- This part is the ledge inside a drone's fuselage on which the front hatch's foam gasket rests.
- Datum: the hatch's seam plane, measured aft from its front edge. The plane rises 9.5° aft.
- The fuselage's outer half width on that plane is about 62 mm at 0, 74 at 36, 83 at 87, 90 at 158 and 89 at 239. The skin is 1.3 mm thick.
- The hatch's inner rim ends on the plane. The foam is 3 mm thick when free and should work at 2 mm. It holds the hatch tight on its front tongue and rear latch bolt; the fuselage is vented, so the foam need not seal it.
- A battery 100 mm wide lifts out between 39 and 241 mm.
- Motor controllers 18 mm thick stand outward from 56 mm off centre, between 154 and 221 mm. They must lift out too.
- A cross frame stands at 248 mm.
- Yearly need: 150.

The foam needs a flat ledge close to the skin, and the opening must stay as wide as possible. A flat strip does both, so I laser-cut it from 3 mm plywood and bond its outer edge to the skin.

Its top lies 2 mm below the seam plane, which squeezes the 3 mm foam by a third. At the top face the outer edge follows the inside of the skin with a gap of about 0.15 mm for glue. The laser cuts the edge square but the skin leans in, so the gap opens to about 2 mm at the underside. I fill it with thickened epoxy.

The side rails are 10 mm wide. Beside the controllers that leaves about 23 mm between rail and controller seat, enough for their 18 mm. At the battery's front end the opening is about 63 mm to each side, against the 50 mm it needs.

The front bar is 11.5 mm wide. The rear is open, and the rails end at 246.5 mm, just short of the cross frame, so the sill is a single U.

The part in CadQuery (millimetres):

```python
"""Front sill."""

from math import cos, hypot, radians, sin
import cadquery as cq

HULL_WALL = 1.3
BOND = 0.1
PLY = 3
HULL = [(2, 13, 165, 139, 2), (6, 23.5, 173.5, 131, 2.05), (15, 38, 186.5, 121, 2.1), (35, 55.5, 204.5, 108.5, 2.1),
        (60, 68, 219.5, 99.5, 2.1), (100, 80.5, 237.5, 91.5, 2.1), (150, 90.5, 252.5, 86, 2.1), (220, 99, 266.5, 82.5, 2.1),
        (300, 103.5, 275, 81, 2.1), (380, 105, 279, 81.5, 2.1), (450, 104, 280, 84, 2.1), (520, 101, 279.5, 89, 2.1),
        (600, 95, 277.5, 97, 2.1), (680, 86.5, 275, 108, 2.1), (750, 77, 272.5, 119.5, 2.1), (820, 67, 270, 132.5, 2.1),
        (900, 55.5, 267.5, 148, 2.1), (980, 45.5, 265, 163, 2.05), (1050, 38, 263.5, 176, 2.05), (1150, 30, 261.5, 194, 2),
        (1215, 26.3, 260.4, 205.5, 2), (1242, 25.2, 260.1, 209.3, 2), (1260, 25, 260, 210, 2)]
FRONT_HATCH = (cq.Location((0, 64, 190), (1, 0, 0), 9.5), 253)
RIM = 10
GASKET_ROOM = 2


def oval(y, half, middle, above, below, full_above, full_below):
    """A superelliptic section across the y axis."""
    points = []
    for k in range(24):
        c, s = cos(radians(225 + 15 * k)), sin(radians(225 + 15 * k))
        high, n = (above, full_above) if s > 0 else (below, full_below)
        r = (abs(c) ** n + abs(s) ** n) ** (-1 / n)
        points.append(cq.Vector(half * r * c, y, middle + high * r * s))
    return cq.Wire.assembleEdges([cq.Edge.makeSpline(points, periodic=True, parameters=list(range(25)))])


def inset(rows, k, column, wall):
    """How far a wall reaches in along one column of a table whose first column is the length."""
    a, b = rows[max(k - 1, 0)], rows[min(k + 1, len(rows) - 1)]
    return wall * hypot(1, (b[column] - a[column]) / (b[0] - a[0]))


def hull_sections(wall):
    sections = []
    for k, (y, half, top, bottom, n) in enumerate(HULL):
        half, top, bottom = half - inset(HULL, k, 1, wall), top - inset(HULL, k, 2, wall), bottom + inset(HULL, k, 3, wall)
        sections.append(oval(y, half, (top + bottom) / 2, (top - bottom) / 2, (top - bottom) / 2, n, n))
    return sections


def hull(wall=0):
    """The fuselage's body, or the room inside a wall."""
    return cq.Solid.makeLoft(hull_sections(wall))


def hull_section(plane, margin=1.5 * BOND):
    """The room inside the fuselage where a plane cuts it, in that plane's axes."""
    cutter = cq.Face.makePlane(3000, 3000, plane.origin, plane.zDir)
    return plane.toLocalCoords(cutter.intersect(hull(HULL_WALL + margin)).Faces()[0])


def hatch_rim(hatch, height, short):
    """A strip inside the skin along a hatch's front and sides, its top at a height over its base plane."""
    base, length = hatch
    section = hull_section(cq.Plane(base * cq.Location((0, 0, height))))
    room = cq.Workplane(obj=cq.Solid.extrudeLinear(section, cq.Vector(0, 0, PLY)))
    opening = (
        room.translate((RIM, 0, 0))
        .intersect(room.translate((-RIM, 0, 0)))
        .intersect(cq.Workplane().box(220, 400, PLY, centered=(True, False, False)).translate((0, RIM + 2, 0)))
    )
    return (
        room
        .intersect(
            cq.Workplane()
            .box(220, length - short, PLY, centered=(True, False, False))
            .translate((0, 0.5, 0))
        )
        .cut(opening)
        .translate((0, 0, height - PLY))
    )


result = hatch_rim(FRONT_HATCH, -GASKET_ROOM, 7)
```
